This piece closes a servo's gearbox and hangs the servo in its tray. Datum: servo's underside and centre lines; (x,y), z in mm.
- Tray: eyes Ø4.6 on 49.5 (y) × 10 (x) for rubber bushes, underside z26.1; cut-out 42×20.5.
- Middle case: seam z23.5, tongues 1 high, outer faces at x±8.83 and y±19.33, 28 long at the sides (less a 2.6 gap at y3.7 for the dowels' ribs) and 8 at the ends; dowel sockets Ø1.8 at (±7.6,3.7), 2.5 deep or more.
- Output at (0,10): bearing Ø10×2.5 from z34.3, 56 N sideways; spline Ø5.9 passes out. Wheel Ø16.6, z28.5–32.9.
- Wheel's stop lug: 3 wide, radii 5.3–6.7, up to z34.3, toward +y at neutral. Stop it at 90° each way, 57 N.
- Gear pins Ø1.5: (0,−0.8) to z34.8, about 45 N; (0,−9.8) to z34.1. Their gears end at z32.9 and z28.3.
- Screws Ø2 at (±7.1,±17.6), up to z29.7.
- Name plate 14.8×9.4×0.2, centred at y−10.3.
- 20,000 a year.

The lugs belong on the piece that holds the upper output bearing, so that this bearing's load goes straight to the tray. A glass-filled polyamide moulding, parted at the lugs' underside, needs no slides. Each eye opens to the lug's end by a 2.4 mm slot, through which a rubber bush slides in; a rib stiffens each lug between its eyes.

The stop is a half ring whose ends lie 1.5 mm short of the output's centre. As the lug is 3 mm wide, it meets them at exactly 90° each way.

The bearing's seat is a full bore, 0.02 mm tight. The second gear ends 6.4 mm below the roof, so its pin gets a long boss that grips only the last 1.7 mm; a wider bore guides the pin there. Dowels on ribs line these seats up with the lower ones. Screws cut their own thread in pilot holes that taper to 1.6 mm. Round the output wheel the room is widened to 17.1 mm.

CAD program (FreeCAD, mm):

```python
"""Top case."""

import FreeCAD as App
import Part
from FreeCAD import Vector
from math import acos, copysign, cos, degrees, radians, sin, sqrt, tan

CASE_W, CASE_L, CASE_H = 20, 41, 36  # width and length at the lower seam
LOWER_SEAM, UPPER_SEAM = 2.6, 23.5
CORNER_R, SEAM_BREAK, EDGE_R = 0.5, 0.15, 0.3
DRAFT = 0.6
SLOPE = tan(radians(DRAFT))
WALL = 1.3
ROOM_R = 0.7
ROOT_R = 0.3
SKIRT = 0.85
TONGUE_H = 1
SEAM_PLAY = 0.1
SIDE_TONGUE, END_TONGUE = 28, 8  # lengths
LEAD_IN, FINE_LEAD_IN = 0.3, 0.15
DOWEL_X = 7.6
DOWEL_Y = 3.7
DOWEL_D = 1.8
DOWEL_L = 2.5
DOWEL_RIB_T = 2
PUSH_FIT = 0.02  # interference on the diameter: the output bearing's seat
PIN_FIT = 0.01  # interference on the diameter: the gear pins' top ends, and the dowels
END_CHAMFER_Y, END_CHAMFER_Z, SIDE_CHAMFER = 3.1, 3.4, 1.4
BOSS_D, BOSS_TOP, BOSS_EDGE_R, SPLINE_HOLE = 13.2, 38, 0.5, 6.3
PLATEAU_D, PLATEAU_W, PLATEAU_H, PLATEAU_EDGE_R = 13.8, 14.6, 0.7, 0.25
PLATEAU_END, PLATEAU_SHOULDER = 0.1, 4.9
GROOVE_L, GROOVE_W, GROOVE_DEPTH, GROOVE_FLANK, GROOVE_PITCH = 15.6, 0.9, 0.35, 15, 1.55
GROOVE_Y, END_GROOVE_Y = -2.6, -16.1
LABEL_W, LABEL_L, LABEL_T, LABEL_Y, LABEL_PLAY = 14.8, 9.4, 0.2, -10.3, 0.3
LUG_SPAN, LUG_Z, LUG_T, LUG_R, LUG_ROOT_R = 56, 26.1, 2.4, 0.8, 0.4
EYE_PITCH_X, EYE_PITCH_Y, EYE_D, EYE_SLOT, PRONG_R = 10, 49.5, 4.6, 2.4, 0.4
GUSSET_T, GUSSET_ROOT_H, GUSSET_TIP_H, GUSSET_TIP, GUSSET_R = 1.3, 1.7, 1, 25.8, 0.4
SCREW_X = 7.1
SCREW_Y = 17.6
SCREW_PILOT = 1.6
PILOT_TOP = 32
TOP_COLUMN_R = 2
STAGES = [(0.3, 12, 44), (0.3, 12, 48), (0.45, 10, 30), (0.6, 10, 26)]
CENTRES = [module * (pinion + wheel) / 2 for module, pinion, wheel in STAGES]
OUTPUT_Y = 10
CENTRE_PIN_Y = OUTPUT_Y - CENTRES[3]
END_PIN_Y = CENTRE_PIN_Y - CENTRES[2]
ROOF_Z = CASE_H - WALL
OUTPUT_Z = 28.5
FACE_WIDTHS = [1.2, 2, 2.9, 4.4]
SECOND_TOP = 28.3
THIRD_TOP = 32.9
END_FLOAT = 0.2
PIN_D = 1.5
TOP_BOSS_D = 3.8
TOP_SEAT_L = 1.9
END_PIN_Z = 22.3
END_PIN_L = 11.8
BEARING_D = 10
BEARING_W = 2.5
OUTER_RING_BORE = 8.6
RING_RELIEF = 0.2
TOP_BEARING_Z = 34.3
WHEEL_ROOM_D = 17.1
STOP_INNER_R = 5.3
STOP_R = 6.7
STOP_W = 3
RUNNING_GAP = 0.3
SIDES = (-1, 1)
SCREW_PLACES = [(i * SCREW_X, j * SCREW_Y) for j in SIDES for i in SIDES]
DOWEL_PLACES = [(i * DOWEL_X, DOWEL_Y) for i in SIDES]
ORIGIN, UP = Vector(0, 0, 0), Vector(0, 0, 1)


def drawn_in(z):
    """How far the draft has drawn the case's walls in at height z."""
    return abs(z - LOWER_SEAM) * SLOPE


def both_ends(arcs):
    """The arcs (x, y, radius, start angle, end angle) of half an outline, and the same after half a turn."""
    return arcs + [(-x, -y, r, a + 180, b + 180) for x, y, r, a, b in arcs]


def outline(arcs, z, inset=0.0):
    """The edges at height z of the outline with these arcs and the lines between them, or of one inset inside it."""
    points = []
    for x, y, r, a, b in arcs:
        r += -inset if b > a else inset
        points.append([Vector(x + r * cos(radians(t)), y + r * sin(radians(t)), z) for t in (a, (a + b) / 2, b)])
    edges = []
    for (start, middle, end), following in zip(points, points[1:] + points[:1]):
        edges.append(Part.Arc(start, middle, end).toShape())
        if end.distanceToPoint(following[0]) > 1e-6:
            edges.append(Part.makeLine(end, following[0]))
    return edges


def drafted(arcs, root, tip, draft=DRAFT):
    """A solid on the outline with these arcs at the height root, drawn in by the draft up or down to tip."""
    first, last = outline(arcs, root), outline(arcs, tip, abs(tip - root) * tan(radians(draft)))
    faces = [Part.Face(Part.Wire(edges)) for edges in (first, last)]
    for e, f in zip(first, last):
        a, b = e.valueAt(e.FirstParameter), e.valueAt(e.LastParameter)
        c, d = f.valueAt(f.FirstParameter), f.valueAt(f.LastParameter)
        if isinstance(e.Curve, Part.Circle):
            angle = degrees(e.LastParameter - e.FirstParameter)
            faces.append(Part.makeLine(a, c).revolve(e.Curve.Center, e.Curve.Axis, angle))
        else:
            faces.append(Part.Face(Part.makePolygon([a, b, d, c, a])))
    return Part.makeSolid(Part.makeShell(faces))


def rounded_rectangle(width, length, r):
    """The arcs of a rectangle with rounded corners."""
    x, y = width / 2 - r, length / 2 - r
    return both_ends([(x, y, r, 0, 90), (-x, y, r, 90, 180)])


def case_outline(z):
    """The case's outline at height z."""
    off = drawn_in(z)
    return rounded_rectangle(CASE_W - 2 * off, CASE_L - 2 * off, CORNER_R)


def case_room(z, inset, column_r):
    """The room inside the walls at height z, between the four screw columns."""
    side, end = (size / 2 - drawn_in(z) - inset - ROOM_R for size in (CASE_W, CASE_L))
    x, y = SCREW_X - column_r - ROOM_R, SCREW_Y - column_r - ROOM_R
    return both_ends([
        (side, y, ROOM_R, 0, 90),
        (SCREW_X, SCREW_Y, column_r, -90, -180),
        (x, end, ROOM_R, 0, 90),
        (-x, end, ROOM_R, 90, 180),
        (-SCREW_X, SCREW_Y, column_r, 0, -90),
        (-side, y, ROOM_R, 90, 180),
    ])


def turned(*corners):
    """A solid of revolution about z from the corners (radius, z) of its section."""
    points = [Vector(r, 0, z) for r, z in corners]
    return Part.Face(Part.makePolygon(points + points[:1])).revolve(ORIGIN, UP, 360)


def cored_hole(d, mouth, floor, lead_in=LEAD_IN, slope=0.0):
    """A hole with a lead-in at its mouth; it has the diameter d at its floor."""
    r = d / 2 + abs(floor - mouth) * slope
    return turned((0, mouth), (r + lead_in, mouth), (r, mouth + copysign(lead_in, floor - mouth)), (d / 2, floor), (0, floor))


def post(d, root, tip, root_r=0.0):
    """A round boss with draft, of diameter d at its tip, and with a radius at its root if one is given."""
    foot, rise = d / 2 + abs(tip - root) * SLOPE, copysign(root_r, tip - root)
    corners = [(foot + root_r, root), (0, root), (0, tip), (d / 2, tip)]
    if not root_r:
        return turned(*corners)
    points = [Vector(r, 0, z) for r, z in corners + [(foot, root + rise)]]
    k = 1 - sqrt(0.5)
    bend = Part.Arc(points[-1], Vector(foot + k * root_r, 0, root + k * rise), points[0]).toShape()
    return Part.Face(Part.Wire(Part.makePolygon(points).Edges + [bend])).revolve(ORIGIN, UP, 360)


def journal(d, root, tip, end_d):
    """A plain round seat without draft, with a lead-in down to end_d at its tip."""
    return turned((0, root), (d / 2, root), (d / 2, tip - copysign(LEAD_IN, tip - root)), (end_d / 2, tip), (0, tip))


def chamfered_top(arcs, base, edge_r, inset=0.0):
    """The outline drawn up from base to the chamfered top of the case, or to a roof that lies inset under it."""
    top, ease = CASE_H - inset, inset / 2
    side, end = (size / 2 - drawn_in(CASE_H) - inset for size in (CASE_W, CASE_L))
    body = drafted(arcs, base, top)
    for half, run, rise, turn in ((side, SIDE_CHAMFER - ease, SIDE_CHAMFER - ease, 0),
                                  (end, END_CHAMFER_Y - ease, END_CHAMFER_Z - ease, 90)):
        corners = [(half - run, top), (half + run, top), (half + run, top - 2 * rise), (half - run, top)]
        wedge = Part.Face(Part.makePolygon([Vector(x, -CASE_L, z) for x, z in corners])).extrude(Vector(0, 2 * CASE_L, 0))
        for angle in (turn, turn + 180):
            body = body.cut(wedge.rotated(ORIGIN, UP, angle))
    return body.makeFillet(edge_r, [e for e in body.Edges if e.CenterOfMass.z > top - END_CHAMFER_Z - edge_r])


def eye(x):
    """The arcs of an open eye in the lug toward +y, with rounded prongs."""
    side, reach = EYE_SLOT / 2 + PRONG_R, EYE_D / 2 + PRONG_R
    y, tip = EYE_PITCH_Y / 2, LUG_SPAN / 2 - PRONG_R
    neck, a = y + sqrt(reach ** 2 - side ** 2), degrees(acos(side / reach))
    return [
        (x + side, tip, PRONG_R, 90, 180),
        (x + side, neck, PRONG_R, 180, 180 + a),
        (x, y, EYE_D / 2, a, -180 - a),
        (x - side, neck, PRONG_R, -a, 0),
        (x - side, tip, PRONG_R, 0, 90),
    ]


def gusset():
    """The rib on the lug toward +y, rounded along its back and over its tip."""
    lug_top, root = LUG_Z + LUG_T, (CASE_L - WALL) / 2
    corners = [(root, lug_top), (GUSSET_TIP, lug_top), (GUSSET_TIP - EDGE_R, lug_top + GUSSET_TIP_H),
               (root, lug_top + GUSSET_ROOT_H), (root, lug_top)]
    rib = Part.Face(Part.makePolygon([Vector(-GUSSET_T / 2, y, z) for y, z in corners])).extrude(Vector(GUSSET_T, 0, 0))
    return rib.makeFillet(GUSSET_R, [e for e in rib.Edges if e.CenterOfMass.z > lug_top + 0.01 and e.CenterOfMass.y > root + 0.01])


def lug_root():
    """The blends above and under the lug toward +y, between the case's corners."""
    wall, height = CASE_L / 2 - drawn_in(CASE_H), LUG_T + 2 * LUG_ROOT_R
    half = CASE_W / 2 - drawn_in(CASE_H) - CORNER_R
    blends = Part.makeBox(2 * half, 2 * LUG_ROOT_R, height, Vector(-half, wall - LUG_ROOT_R, LUG_Z - LUG_ROOT_R))
    for z in (LUG_Z - LUG_ROOT_R, LUG_Z + LUG_T + LUG_ROOT_R):
        blends = blends.cut(Part.makeCylinder(LUG_ROOT_R, 2 * CASE_W, Vector(-CASE_W, wall + LUG_ROOT_R, z), Vector(1, 0, 0)))
    return blends


lug_w, plateau_top = CASE_W - 2 * drawn_in(LUG_Z), CASE_H + PLATEAU_H
wheel_top, bearing_top = OUTPUT_Z + FACE_WIDTHS[3], TOP_BEARING_Z + BEARING_W + END_FLOAT
output = Vector(0, OUTPUT_Y, 0)

# Lugs with open eyes
x, y = lug_w / 2 - LUG_R, LUG_SPAN / 2 - LUG_R
lug_end = [(x, y, LUG_R, 0, 90)] + eye(EYE_PITCH_X / 2) + eye(-EYE_PITCH_X / 2) + [(-x, y, LUG_R, 90, 180)]
case = drafted(both_ends(lug_end), LUG_Z, LUG_Z + LUG_T)

# Chamfered body, the skirt under the lugs, and the lugs' blends and gussets
case = case.fuse(chamfered_top(case_outline(LUG_Z), LUG_Z, EDGE_R))
skirt = drafted(case_outline(LUG_Z), LUG_Z, UPPER_SEAM)
skirt = skirt.makeChamfer(SEAM_BREAK, [e for e in skirt.Edges if e.CenterOfMass.z < UPPER_SEAM + 0.01])
case = case.fuse(skirt).removeSplitter()
for angle in (0, 180):
    case = case.fuse(lug_root().rotated(ORIGIN, UP, angle)).removeSplitter()
    case = case.fuse(gusset().rotated(ORIGIN, UP, angle)).removeSplitter()

# Plateau and bearing boss
side, r = PLATEAU_W / 2, PLATEAU_D / 2
lead = side + PLATEAU_SHOULDER - OUTPUT_Y
reach = sqrt(2 * r ** 2 - lead ** 2)
x, y = (lead + reach) / 2, OUTPUT_Y + (lead - reach) / 2  # where the shoulder's 45 degree bevel meets the round end
corners = [(x, y), (side, PLATEAU_SHOULDER), (side, PLATEAU_END), (-side, PLATEAU_END), (-side, PLATEAU_SHOULDER), (-x, y)]
points = [Vector(px, py, CASE_H) for px, py in corners]
round_end = Part.Arc(points[-1], Vector(0, OUTPUT_Y + r, CASE_H), points[0]).toShape()
plateau = Part.Face(Part.Wire(Part.makePolygon(points).Edges + [round_end])).extrude(Vector(0, 0, PLATEAU_H))
plateau = plateau.makeFillet(PLATEAU_EDGE_R, [e for e in plateau.Edges if e.CenterOfMass.z > plateau_top - 0.01])
boss = post(BOSS_D, plateau_top, BOSS_TOP)
boss = boss.makeFillet(BOSS_EDGE_R, [e for e in boss.Edges if e.CenterOfMass.z > BOSS_TOP - 0.01])
case = case.fuse(plateau).fuse(boss.translated(output)).removeSplitter()

# Cross grooves and the recess for the name plate
groove = drafted(both_ends([((GROOVE_L - GROOVE_W) / 2, 0, GROOVE_W / 2, -90, 90)]), CASE_H, CASE_H - GROOVE_DEPTH, GROOVE_FLANK)
for y in [GROOVE_Y + k * GROOVE_PITCH for k in (-1, 0, 1)] + [END_GROOVE_Y]:
    case = case.cut(groove.translated(Vector(0, y, 0)))
label = drafted(rounded_rectangle(LABEL_W + LABEL_PLAY, LABEL_L + LABEL_PLAY, EDGE_R), CASE_H, CASE_H - LABEL_T, 0)
case = case.cut(label.translated(Vector(0, LABEL_Y, 0)))

# Gear room, widened round the output wheel, and rebates for the middle case's tongues
case = case.cut(chamfered_top(case_room(UPPER_SEAM, WALL, TOP_COLUMN_R), UPPER_SEAM, ROOT_R, WALL))
case = case.cut(post(WHEEL_ROOM_D, UPPER_SEAM, wheel_top + RUNNING_GAP).translated(output)).removeSplitter()
off = drawn_in(UPPER_SEAM) + SKIRT
for width, length in ((CASE_W - 2 * off, SIDE_TONGUE + 2 * SEAM_PLAY), (END_TONGUE + 2 * SEAM_PLAY, CASE_L - 2 * off)):
    case = case.cut(Part.makeBox(width, length, TONGUE_H + 2 * SEAM_PLAY, Vector(-width / 2, -length / 2, UPPER_SEAM)))
case = case.removeSplitter()

# Two dowels on ribs, between the output and the centre pin, put the upper seats in line with the lower ones
rib_r, corner_r = DOWEL_RIB_T / 2, 0.1  # the rib's corners lie inside the wall
x, y = CASE_W / 2 - SKIRT - corner_r, rib_r - corner_r
rib = drafted([
    (DOWEL_X, DOWEL_Y, rib_r, 90, 270),
    (x, DOWEL_Y - y, corner_r, -90, 0),
    (x, DOWEL_Y + y, corner_r, 0, 90),
], UPPER_SEAM, ROOF_Z, -DRAFT)
case = case.fuse(rib).fuse(rib.mirror(ORIGIN, Vector(1, 0, 0))).removeSplitter()
dowel = journal(DOWEL_D + PIN_FIT, UPPER_SEAM, UPPER_SEAM - DOWEL_L, DOWEL_D - 2 * LEAD_IN)
for x, y in DOWEL_PLACES:
    case = case.fuse(dowel.translated(Vector(x, y, 0)))

# Half ring that ends the output's travel, and the bearing seat
stop_z = wheel_top + RUNNING_GAP
stop = Part.makeCylinder(STOP_R, ROOF_Z - stop_z, Vector(0, OUTPUT_Y, stop_z))
stop = stop.cut(Part.makeCylinder(STOP_INNER_R, ROOF_Z - stop_z, Vector(0, OUTPUT_Y, stop_z)))
stop = stop.cut(Part.makeBox(CASE_W, CASE_W, 4, Vector(-CASE_W / 2, OUTPUT_Y - STOP_W / 2, stop_z - 1)))
case = case.fuse(stop).removeSplitter()
case = case.cut(cored_hole(BEARING_D - PUSH_FIT, ROOF_Z, bearing_top).translated(output))
case = case.cut(Part.makeCylinder(OUTER_RING_BORE / 2, RING_RELIEF, Vector(0, OUTPUT_Y, bearing_top)))
case = case.cut(Part.makeCylinder(SPLINE_HOLE / 2, BOSS_TOP - bearing_top, Vector(0, OUTPUT_Y, bearing_top)))

# Bosses that grip the gear pins' tops, the long one behind a wider guide bore, and pilot holes for the case screws
end_seat = END_PIN_Z + END_PIN_L + END_FLOAT - TOP_SEAT_L
for y, gear_top, seat in ((CENTRE_PIN_Y, THIRD_TOP, THIRD_TOP + END_FLOAT), (END_PIN_Y, SECOND_TOP, end_seat)):
    place = Vector(0, y, 0)
    case = case.fuse(post(TOP_BOSS_D, ROOF_Z, gear_top + END_FLOAT, ROOT_R).translated(place)).removeSplitter()
    case = case.cut(cored_hole(PIN_D - PIN_FIT, seat, seat + TOP_SEAT_L, FINE_LEAD_IN).translated(place))
guide = cored_hole(PIN_D - PIN_FIT + 2 * FINE_LEAD_IN, SECOND_TOP + END_FLOAT, end_seat, FINE_LEAD_IN, SLOPE)
case = case.cut(guide.translated(Vector(0, END_PIN_Y, 0)))
pilot = cored_hole(SCREW_PILOT, UPPER_SEAM, PILOT_TOP, slope=SLOPE)
for x, y in SCREW_PLACES:
    case = case.cut(pilot.translated(Vector(x, y, 0)))

result = case.removeSplitter()
Part.show(result)
```
